A vertical spindle turns at 300 rpm on a 10 mm shaft in two 6900 ball bearings (10 × 22 × 6 mm, inner ring 13.8 mm across its shoulder). This part keeps their inner rings apart while a nut on the shaft clamps the whole stack with about 1 kN. The outer rings sit in a housing against two shoulders that face away from each other, 73.9 mm apart, and the housing's bore between them is 19 mm. The outer rings must not be squeezed against those shoulders. Ten a year are needed, for clean indoor use.

The nut's force has to pass through the inner rings only, so the length matters most. At 74 mm the spacer is 0.1 mm longer than the distance between the housing's shoulders. The bearings then keep a little end play and are not forced together.

It is a plain tube turned from aluminium bar. The outside is 13 mm, inside the 13.8 mm inner ring, so it touches neither seals nor outer ring and clears the housing by 3 mm all round. The bore is 10.2 mm and slides over the shaft without steering it.

The section is π/4 × (13² − 10.2²) = 51 mm², so 1 kN gives 20 MPa. That shortens the tube by 20 / 69,000 × 74 = 0.02 mm, which leaves most of the 0.1 mm. The end faces must be square, or the rings will tilt. Drilling from both ends keeps the long bore on centre.

The model, in build123d:

```python
"""Bearing spacer."""

from types import SimpleNamespace as Sizes
from build123d import *

SPINDLE_PLATE = Sizes(l=87, y=(80, 215), t=8, z=1065, legs=(70, (88, 205)), spacer=12, spigot=8, spigot_l=3, spigot_play=0.04)
HOUSING = Sizes(d=36, flange=54, flange_t=8, pilot=30, pilot_l=4, top=1155, pcd=45, relief=19)
SPINDLE = Sizes(d=10, head=13.5, end=8, bore=5, end_bore=4.2, end_bore_l=53, bottom=1045, nut=14, nut_t=4, thread_z=1064, spacer=(13, 10.2), play=0.1)
SPINDLE_BEARING = Sizes(bore=10, d=22, w=6, ring=13.8)  # 6900
STANDING = (Align.CENTER, Align.CENTER, Align.MIN)


def tube(d, bore, length):
    with BuildPart() as part:
        Cylinder(d / 2, length, align=STANDING)
        Hole(bore / 2)
    return part.part


HOUSING_Z = SPINDLE_PLATE.z + SPINDLE_PLATE.t

result = tube(*SPINDLE.spacer, HOUSING.top - HOUSING_Z + HOUSING.pilot_l - 2 * SPINDLE_BEARING.w)
```
